One motor drives the belts at both sides of a travelling bridge, and this long member carries the turning force across to the far side. It spans 2,000 mm between the shoulders of two steel end pieces, which will be made to suit it and joined to it for good; it turns at up to 300 rpm with at most 38 N m, in both directions. At that peak the far belt, on a pulley of 23.9 mm radius, may lag by 0.15 mm at most. Fixed and moving parts pass 67 mm above and below its axis, the workshop is dry, and 20 are needed a year.

Stiffness decides this piece, not strength. A tube puts its steel far from the axis, so I take precision steel tube of 50 mm with a 3 mm wall, sawn to 2,000.

Its polar second moment is π/32 × (50⁴ − 44⁴) = 246,000 mm⁴. Under 38 N m it twists by 38,000 × 2,000 / (79,000 × 246,000) = 0.0039 rad, which is 0.09 mm at the belt. The shear stress is only 4 MPa. A solid 25 mm bar weighs about as much and would twist six times as far.

Whirling starts near 2,000 rpm, well above 300. The 25 mm radius leaves 42 mm to the parts above and below.

Plain steel welds readily to the end pieces, and the whole is then powder coated, except for the end pieces' 14 mm journals: these are masked, as the coupling hubs that slide on and clamp there need bare steel. Both ends are square saw cuts with no other machining.

The model, in build123d:

```python
"""Cross tube."""

from functools import cache
from typing import NamedTuple
from build123d import *

BOTH = (-1, 1)


def pm(*sizes):
    """Each size, to both sides of the middle."""
    return sorted(side * size for size in sizes for side in BOTH)


LEG_Y = 1120
HUB_L = 18
JAW_L = 12
SPIDER_L = 14
COUPLING_GAP = 3
TUBE_D = 50
TUBE_WALL = 3
TUBE_COLLAR = 6
TUBE_STUB = COUPLING_GAP + HUB_L
HUB_SLIDE = JAW_L + 1  # the hubs on the modules slide back so far, to change the cross shaft or a spider


class Housing(NamedTuple):
    """An end housing about its pulley: +x toward the module's body, y along the shaft, +z toward the carriage."""

    half_l: float
    half_w: float
    low: float
    high: float
    ports: list
    buffers: list
    drive_side: int


X_AXIS_H = 47
X_PORTS = [(y, z) for at, z in ((24, 22), (29, 74)) for y in pm(at)]
X_HOUSING = Housing(45, 45, -X_AXIS_H, 43, [(y, z - X_AXIS_H) for y, z in X_PORTS], [(y, 37) for y in pm(12)], 1)
CROSS_GAP = COUPLING_GAP + HUB_SLIDE
CROSS_END = LEG_Y - X_HOUSING.half_w - CROSS_GAP - HUB_L - SPIDER_L
TUBE_L = 2 * (CROSS_END - TUBE_STUB - TUBE_COLLAR)


@cache
def make_cross_tube():
    with BuildPart() as tube:
        Cylinder(TUBE_D / 2, TUBE_L)
        Hole(TUBE_D / 2 - TUBE_WALL)
    return tube.part


result = make_cross_tube()
```
